We need the left-hand skin of a benchtop oven's cabinet, 400 a year. It is joined to the top sheet, and the two are lowered together over the chassis. Dimensions run back from the cabinet's front, up from its underside and left from its centre.

- Outer face: 229 left. Chassis reaches 226.8 left.
- Top sheet: 504 up. Its side flange hangs to 484 up, outer face 227.8 left; its front and rear edges are turned down too.
- Control panel, in front: ends 212.5 left.
- Back panel: inner face 558.8 back; screws 216 left, at 10, 230 and 450 up. The lowest runs on into the base.
- Base: a flat ear, top 2 up, with a screw from below 17 back and 219.7 left.
- Vent valve's neck, 10.3 mm diameter, passes through: 68 back, 280 up. It rises by under 1 mm when hot. A 31 mm ring covers its opening.

The skin carries no load from the valve. It is wiped with alcohol. It takes its protective earth from the base and back panel through its screws, on bare seats.

This is a cover that must fit four neighbours and drop over a chassis, so I fold it from one 1.2 mm DC01 sheet: laser, then brake. It is powder coated after spot welding to the top sheet, with the screws' seats and pilot holes masked: they carry the earth and must stay bare.

Its upper edge overlaps the top sheet's flange by 16.6 mm, which gives the spot welds their land. The inner face clears the chassis by 1 mm.

The front lip is 15 mm wide and stops 1.5 mm short of the control panel, so that panel can come out forwards. The rear lip is 22 mm, which puts the back panel's screws 9 mm from its edge. Two of those holes are 3.3 mm pilots; the lowest is 5.5 mm, because its screw bites in the base. Both lips are mitred at the top to meet those of the top sheet.

At the foot, the front lip turns back into a toe 11.4 mm wide that stands on the base's ear and takes the screw from below.

The 24 mm port hole leaves almost 7 mm round the valve's neck, and the ring still overlaps it by 3.5 mm.

CAD program (CadQuery, mm):

```python
"""Far side: the cabinet's left-hand skin.

x runs back from the cabinet's front, y left from its centre, z up from the bench, which is 20 below the cabinet's underside.
"""

import cadquery as cq

PILOT = 3.3
CLEAR = 5
DEPTH, WIDTH, HEIGHT, FOOT_H = 560, 458, 504, 20
SKIN = 1.2
SHEET = 2
SIDE, TOP = WIDTH / 2, FOOT_H + HEIGHT
AXIS, PORT_X = 300, 68  # the vent valve's height above the bench, and its distance back
FRONT_LIP, REAR_LIP, BASE_H, FLANGE, PORT_HOLE = 15, 22, 16, 20, 24
TOE_L, TOE_W = 24, FRONT_LIP - 3 * SKIN  # each front lip ends in a toe that stands on the base
FLOOR = FOOT_H + SHEET
TOE_Y = SIDE - FRONT_LIP + TOE_W / 2

VALVES = [(PORT_X, AXIS)]  # the vent on the far side
TOE_SCREWS = [(TOE_L - 7, TOE_Y)]
REAR_SCREWS = [(SIDE - 13, FOOT_H + 10)]
BACK_SCREWS = [(SIDE - 13, 250), (SIDE - 13, 470)]


def pierce(plane, origin, places, d):
    """Cutter for holes through the sheet that lies at these places."""
    return cq.Workplane(plane, origin=origin).pushPoints(places).circle(d / 2).extrude(7, both=True)


SKIN_L, BEND = DEPTH - SKIN, 2 * SKIN

# skin with its front and rear lips turned in
side = (
    cq.Workplane("XY", origin=(0, 0, FOOT_H))
    .moveTo(0, SIDE - FRONT_LIP)
    .lineTo(0, SIDE - BEND)
    .tangentArcPoint((BEND, SIDE), relative=False)
    .lineTo(SKIN_L - BEND, SIDE)
    .tangentArcPoint((SKIN_L, SIDE - BEND), relative=False)
    .lineTo(SKIN_L, SIDE - REAR_LIP)
    .lineTo(SKIN_L - SKIN, SIDE - REAR_LIP)
    .lineTo(SKIN_L - SKIN, SIDE - BEND)
    .tangentArcPoint((SKIN_L - BEND, SIDE - SKIN), relative=False)
    .lineTo(BEND, SIDE - SKIN)
    .tangentArcPoint((SKIN, SIDE - BEND), relative=False)
    .lineTo(SKIN, SIDE - FRONT_LIP)
    .close()
    .extrude(HEIGHT - BEND - 1)
)

mitres = (
    cq.Workplane("XY")
    .box(DEPTH, 4 * REAR_LIP, REAR_LIP, centered=(True, True, False))
    .rotate((0, 0, 0), (1, 0, 0), 45)
    .translate((DEPTH / 2, SIDE, TOP - 1))
)
notch = (
    cq.Workplane("XY")
    .box(2 * BEND, FRONT_LIP, BASE_H, centered=(True, False, False))
    .translate((0, SIDE - BEND - FRONT_LIP, FLOOR + BEND - BASE_H))
)
side = side.cut(mitres).cut(notch)

toe = (
    cq.Workplane("XZ", origin=(0, TOE_Y, 0))
    .moveTo(0, FLOOR + FLANGE)
    .lineTo(0, FLOOR + BEND)
    .tangentArcPoint((BEND, FLOOR), relative=False)
    .lineTo(TOE_L, FLOOR)
    .lineTo(TOE_L, FLOOR + SKIN)
    .lineTo(BEND, FLOOR + SKIN)
    .tangentArcPoint((SKIN, FLOOR + BEND), relative=False)
    .lineTo(SKIN, FLOOR + FLANGE)
    .close()
    .extrude(TOE_W / 2, both=True)
)
side = side.union(toe)

side = (
    side.cut(pierce("YZ", (DEPTH, 0, 0), REAR_SCREWS, CLEAR + 0.5))
    .cut(pierce("YZ", (DEPTH, 0, 0), BACK_SCREWS, PILOT))
    .cut(pierce("XY", (0, 0, FOOT_H), TOE_SCREWS, PILOT))
    .cut(pierce("XZ", (0, SIDE, 0), VALVES, PORT_HOLE))
)

result = side
```
